Leaking petrol from a drone's tank must not reach the electrics under its deck. A tray catches it; this is the left half, joined on the centre plane to a right half that has the drain. Sixty a year.

In mm from the craft's centre, x forward: the tank runs from x -24 to 192 and narrows from 284 to 238 wide. It rests on 1.5 mm rubber pads in the tray, held by two 20 mm straps at x 64 and 150, which may each pull up by 35 N a side. Full, it weighs 4.6 kg and must not shift. The deck has M3 clearance holes at (64, 149.6) and (150, 140.5), and a screw head at (-23, 62), 7.6 across and 2.2 high. A heat shield at x -31 and a battery tray at x 197.5 limit the length.

Every hole in the floor would be a leak, so none goes through it. The deck screws pass through ears outside the rim, the straps loop round 7 mm bars inside it, and a closed dome covers the screw head.

Such shapes, undercut and only 60 a year, suit sintered nylon. PA12 stands petrol, but sintered walls can seep, so the half is sealed with a petrol-proof two-pack paint. The floor is 1.95 mm thick, but 1 mm under the pads, and the wall 1.2, with a rim 20 mm high.

Thin saddles follow the tank with 0.5 mm of play, at its ends and beside each strap, and keep it from shifting. The strap saddles also carry the bars. Over 22 mm of free span, 35 N gives a bar only about 3 MPa.

At the joint a tongue 10 mm long and 0.8 thick runs along the floor and up both ends. It slips into the other half with a 0.15 mm gap for epoxy, so the seam is lapped and not just butted.

On a floor 1 mm thick throughout, the tongue would also be a dam. Its top would lie 0.15 + 0.8 = 0.95 mm above the floor, and over some 20,000 mm² of floor between the pads that would keep about 19 ml of petrol from the drain. So this half's floor is 1.95 mm thick, level with the tongue, except in pockets for the two pads (26 wide, at y 30 and 85, from x -10 to 178), which have 0.5 mm of play all round. That adds about 18 g and leaves 0.55 mm under the tank. So narrow a gap holds petrol: under some 11,400 mm² of the tank's flat bottom, and in the play round the pads, about 7 ml can stay. It must be wiped up after a leak, with the tank off.

The model, in CadQuery:

```python
"""Left drip tray. Its tongue is glued into the right half, along the floor and up both ends."""

import cadquery as cq

LEG_SPACER = (-23, 62)
TANK_X = (-24, 192)
TANK_W = (284, 238)
TANK_H = (118, 96)
TANK_SHOULDER = 45
TANK_R = 14
PAD_T = 1.5
PAD_Y, PAD_W, PAD_R, PAD_PLAY = (30, 85), 26, 4, 0.5  # this half's two pads, and their play in the floor's pockets
PAN_FLOOR, PAN_WALL, PAN_H, PAN_GAP, PAN_HALF = 1, 1.2, 20, (3.3, 11), 145  # the drip tray; its gaps to the tank's ends and sides, and its greatest half width inside
TONGUE_L, TONGUE_T, GLUE_GAP = 10, 0.8, 0.15  # the tray's two halves are lapped, and sealed with epoxy
STRAP_W = 20
STRAP_T = 1.2
STRAP_X = (64, 150)
STRAP_BAR = 7
STRAP_BAR_Z = 9
SADDLE_T, SADDLE_L, SADDLE_Y, SADDLE_PLAY, PAN_EAR, PAN_EAR_T, SCREW_DOME = 2.5, 12, 90, 0.5, 12, 4, (9, 2.6)
UP = (True, True, False)


def tank_at(x, ends):
    """The tank's width or height at x, from those of its ends."""
    return ends[0] + (ends[1] - ends[0]) * (x - TANK_X[0]) / (TANK_X[1] - TANK_X[0])


PAN_HOLES = [(x, tank_at(x, TANK_W) / 2 + PAN_GAP[1] + PAN_EAR / 2) for x in STRAP_X]


def tank_body(wall=0.0):
    """The tank stands on z = 0."""
    ends = []
    for x, width, height in zip((TANK_X[0] + wall, TANK_X[1] - wall), TANK_W, TANK_H):
        end = (
            cq.Sketch()
            .push([(0, height / 2)])
            .rect(width - 2 * wall, height - 2 * wall)
            .reset()
            .vertices(">Y")
            .fillet(TANK_SHOULDER - wall)
            .reset()
            .vertices("<Y")
            .fillet(TANK_R + 4 - wall)
            .reset()
        )
        ends.append(end.moved(cq.Location(cq.Vector(0, 0, x))))
    body = cq.Workplane("YZ").placeSketch(*ends).loft(ruled=True)
    return body.faces("<X or >X").edges().fillet(TANK_R - wall)


def pan_block(grown, z, height):
    """The left half of the drip tray's inside, as a solid that stands on z."""
    rear, front = TANK_X[0] - PAN_GAP[0], TANK_X[1] + PAN_GAP[0]
    knee = TANK_X[0] + (TANK_X[1] - TANK_X[0]) * (TANK_W[0] + 2 * PAN_GAP[1] - 2 * PAN_HALF) / (TANK_W[0] - TANK_W[1])
    return (
        cq.Workplane("XY", origin=(0, 0, z))
        .polyline([
            (rear - grown, 0),
            (front + grown, 0),
            (front + grown, tank_at(front, TANK_W) / 2 + PAN_GAP[1] + grown),
            (knee, PAN_HALF + grown),
            (rear - grown, PAN_HALF + grown),
        ])
        .close()
        .extrude(height)
        .edges("|Z")
        .filter(lambda e: e.Center().y > 1 and abs(e.Center().x - knee) > 1)
        .fillet(TANK_R - 4 + grown)
    )


def strap_bar(x):
    """The middle of the left one of the two bars that a tank strap is hooked round, in the tank's section at x."""
    return tank_at(x, TANK_W) / 2 + STRAP_T + STRAP_BAR / 2, STRAP_BAR_Z


lift, cheek = PAN_FLOOR + PAD_T, (STRAP_W + SADDLE_T) / 2 + 1

# locate the tank at its ends, and on both sides of each strap
saddles = (
    cq.Workplane("XY")
    .pushPoints([(x, tank_at(x, TANK_W) / 2) for at in STRAP_X for x in (at - cheek, at + cheek)])
    .box(SADDLE_T, 2 * SADDLE_L, PAN_H, centered=UP)
    .union(
        cq.Workplane("XY")
        .pushPoints([(x, SADDLE_Y) for x in TANK_X])
        .box(1.5 * SADDLE_L, SADDLE_T, PAN_H, centered=UP)
    )
    .cut(tank_body(-SADDLE_PLAY).translate((0, 0, lift)))
    .intersect(pan_block(PAN_WALL / 2, 0, PAN_H))
)

ears = cq.Workplane("XY").pushPoints(PAN_HOLES).box(2 * cheek + SADDLE_T, PAN_EAR, PAN_EAR_T, centered=UP)
half = (
    pan_block(PAN_WALL, 0, PAN_H)
    .union(ears)
    .cut(pan_block(0, PAN_FLOOR, PAN_H))
    .union(saddles)
)

for at in STRAP_X:
    (y0, z0), (y1, z1) = strap_bar(at - cheek), strap_bar(at + cheek)
    bar = (
        cq.Workplane("YZ", origin=(at - cheek, 0, lift))
        .moveTo(y0, z0)
        .circle(STRAP_BAR / 2)
        .workplane(offset=2 * cheek)
        .moveTo(y1, z1)
        .circle(STRAP_BAR / 2)
        .loft(ruled=True)
    )
    half = half.union(bar)

# closed dome over one of the deck's screws
dome = cq.Workplane("XY").moveTo(*LEG_SPACER)
half = half.union(dome.circle(SCREW_DOME[0] / 2 + PAN_WALL).extrude(SCREW_DOME[1] + PAN_FLOOR))
half = half.cut(cq.Workplane("XY").moveTo(*LEG_SPACER).circle(SCREW_DOME[0] / 2).extrude(SCREW_DOME[1]))
half = half.cut(cq.Workplane("XY").pushPoints(PAN_HOLES).circle(1.8).extrude(PAN_EAR_T))

# pockets for the pads
pockets = (
    cq.Workplane("XY")
    .pushPoints([(sum(TANK_X) / 2, y) for y in PAD_Y])
    .box(TANK_X[1] - TANK_X[0] - 2 * TANK_R + 2 * PAD_PLAY, PAD_W + 2 * PAD_PLAY, PAN_H, centered=UP)
    .edges("|Z")
    .fillet(PAD_R + PAD_PLAY)
)
# lifts the floor to the tongue's top, so that petrol runs over it to the drain
floor = (
    pan_block(PAN_WALL / 2, PAN_FLOOR / 2, PAN_FLOOR / 2 + GLUE_GAP + TONGUE_T)
    .cut(pockets)
    .cut(cq.Workplane("XY").moveTo(*LEG_SPACER).circle((SCREW_DOME[0] + PAN_WALL) / 2).extrude(PAN_H))  # the dome stays hollow
)
half = half.union(floor)

length, depth = TANK_X[1] - TANK_X[0] + 2 * PAN_GAP[0], PAN_H - PAN_FLOOR
inner, inner_depth = length / 2 - GLUE_GAP - TONGUE_T, depth - GLUE_GAP - TONGUE_T
for gap, reach in ((GLUE_GAP, TONGUE_L), (0, -TONGUE_L / 2)):
    outer = length / 2 - gap
    tongue = (
        cq.Workplane("XZ", origin=(sum(TANK_X) / 2, 0, PAN_H))
        .polyline([
            (-outer, 0),
            (-outer, gap - depth),
            (outer, gap - depth),
            (outer, 0),
            (inner, 0),
            (inner, -inner_depth),
            (-inner, -inner_depth),
            (-inner, 0),
        ])
        .close()
        .extrude(reach)
    )
    half = half.union(tongue)

result = half
```
